This part carries one side of a flat-bottomed case that slides into a 19-inch cabinet from the front. It hangs on two posts whose vertical faces share a plane, each with a 7 mm hole for an M6 screw, 497 mm apart; an 11 mm toothed washer at each hole must give an earth path of 0.1 ohm or less. Measured from the hole line, there is room for 24.2 mm below and 20.2 mm above, and 600 mm lengthwise, less the sheet of the posts' end flanges, centred on the holes. The case's bottom edge runs up to 47 mm inboard of the part's back and brings 220 N, spread along the length or all at the front tip. The free edge may sag 2 mm under the spread load. A 475 × 40 mm foam strip needs a flat vertical face centred between the holes. Indoors, touched by hands; 1 kg at most; 4,000 a year, half for each side.

Twist decides the section, because the load sits up to 47 mm inboard of the screws. An angle in 2 mm DC01 steel sags about 1.9 mm under the spread load; 1.5 mm sheet would give about 4 mm.

The 54 mm ledge reaches 7 mm past the farthest case edge. The 44 mm upright fits the height and, above the 2 mm inside bend radius, leaves the 40 mm flat for the foam. At 590 mm long, with the holes 46.5 mm from each end, the part turns end for end to serve either side.

A blanking die would not pay at 4,000 a year, so the blank is laser-cut, brushed and bent once on a press brake. Free corners have a 5 mm radius. Black powder protects the steel, with a 16 mm bare land masked round each hole on the back for the washer. Sag and yield at the front tip need a test.

CAD program (FreeCAD, mm):

```python
"""Rail. Steel angle along x. The origin is the middle of its heel; the ledge points to -y."""

import FreeCAD as App
import Part
from FreeCAD import Vector

LENGTH = 590
HEIGHT = 44  # upright, outside; less than the 44.45 of one EIA-310 unit
WIDTH = 54  # ledge, outside
SHEET = 2
BEND_R = 2  # inside
CORNER_R = 5
HOLE_D = 7  # clearance for M6, ISO 273 coarse
HOLE_PITCH = 497  # from the front post's side flange to the rear post's
HOLE_DROP = 20  # below the top edge; for the posts' own side holes, not their EIA-310 front holes

section = [
    (0, 0),
    (-WIDTH, 0),
    (-WIDTH, SHEET),
    (-SHEET, SHEET),
    (-SHEET, HEIGHT),
    (0, HEIGHT),
]

points = [Vector(-LENGTH / 2, y, z) for y, z in section]
profile = Part.Face(Part.makePolygon(points + points[:1]))
rail = profile.extrude(Vector(LENGTH, 0, 0))

# bend, inside and then outside
for middle, radius in [
    (Vector(0, -SHEET, SHEET), BEND_R),
    (Vector(0, 0, 0), BEND_R + SHEET),
]:
    bend = [e for e in rail.Edges if e.CenterOfMass.distanceToPoint(middle) < 0.001]
    rail = rail.makeFillet(radius, bend)

# the only edges as short as the sheet is thick are those at the free corners
corners = [e for e in rail.Edges if abs(e.Length - SHEET) < 0.001]
rail = rail.makeFillet(CORNER_R, corners)

holes = [
    Part.makeCylinder(
        HOLE_D / 2, 3 * SHEET, Vector(x, -2 * SHEET, HEIGHT - HOLE_DROP), Vector(0, 1, 0)
    )
    for x in (-HOLE_PITCH / 2, HOLE_PITCH / 2)
]
rail = rail.cut(holes)

result = rail
Part.show(result)
```
